- Holds the lithium-ion cells of a robotic mower's battery, about 0.7 kg in all; 60,000 a year.
- Heights are from the four ribs of the battery door on which it stands.
- Cells: twelve, 18.4 mm across and 65 mm long, lying in two rows of six at 19.6 mm pitch, axes at heights 12.6 and 32.2. Holders round them are 21.3 mm across and are glued in. Metal strips add 0.3 mm at each end.
- Protection board on top: 114 × 64 mm, upper side at 44.4.
- Cover: a plate, 128 × 73 mm, underside at 48, with low ribs that drop inside over 124 × 69 mm; joined for good once the cells are in. Its opening of 10 × 14 mm lets out the leads, and the gas of a failing cell.
- Door: a kerb round the foot, 127.2 × 72.2 mm inside, opening to 127.6 × 72.6 at height 11.
- Dry bay, but a cell may fail hot. The pack is lifted out by hand for a repair.

A failing cell makes the material the first choice: flame-retardant PC-ABS, rated V0, which also welds ultrasonically to a cover of the same plastic.

The form is a plain open box. Cells, board and strips go in from above, and nothing needs an undercut. It is 128 × 73 mm at the rim and 48 mm high, without the bead for the weld. Its sides draw in by 0.6°, to 127 × 72 mm at the foot, which lets it leave the mould and drop into the door's kerb with about 0.1 to 0.2 mm a side.

Walls are 1.8 mm and the floor is 2 mm. Inside, that leaves at least 123.4 × 68.4 mm for a cell block of 119.3 × 65.6 mm. The holders carry the cells, so the box needs no ribs of its own. The cover is flat where it lies on the rim. A flat rim under it would give an ultrasonic weld no edge to start melting from, and the joint would be weak and patchy. So a pointed bead runs along the middle of the rim's width, all round, 0.5 mm high and 0.6 mm wide at its root. Melted and spread over the 1.8 mm rim, it is a film of about 0.1 mm, so the cover still comes down to its height of 48.

The part in CadQuery (millimetres):

```python
"""Battery case. Its foot, height 0 in the brief, is at z = 77."""

import cadquery as cq

RIB_DRAFT = 0.6
CASE = (128, 73, 3)
CASE_Z = (77, 127)


def prism(wide, long, r, z0, z1, inset=0, draft=RIB_DRAFT):
    """A rounded rectangle, moved in by inset, that is true at z0 and narrows by the draft toward z1."""
    outline = cq.Sketch().rect(wide - 2 * inset, long - 2 * inset).vertices().fillet(r - inset)
    return cq.Workplane("XY", origin=(0, 0, z0)).placeSketch(outline).extrude(z1 - z0, taper=draft)


low, top = CASE_Z

# a pointed bead on the rim, 0.5 high and 0.6 wide at its root, starts the cover's ultrasonic weld and melts away in it
bead = prism(*CASE, top - 2.1, top - 1.5, 0.54, draft=30).cut(
    prism(*CASE, top - 2.2, top - 1.4, 1.32, draft=-30)
)

# the box
case = (
    prism(*CASE, top - 2, low)
    .union(bead)
    .cut(prism(*CASE, top - 1, low + 2, 1.8))
)

result = case
```
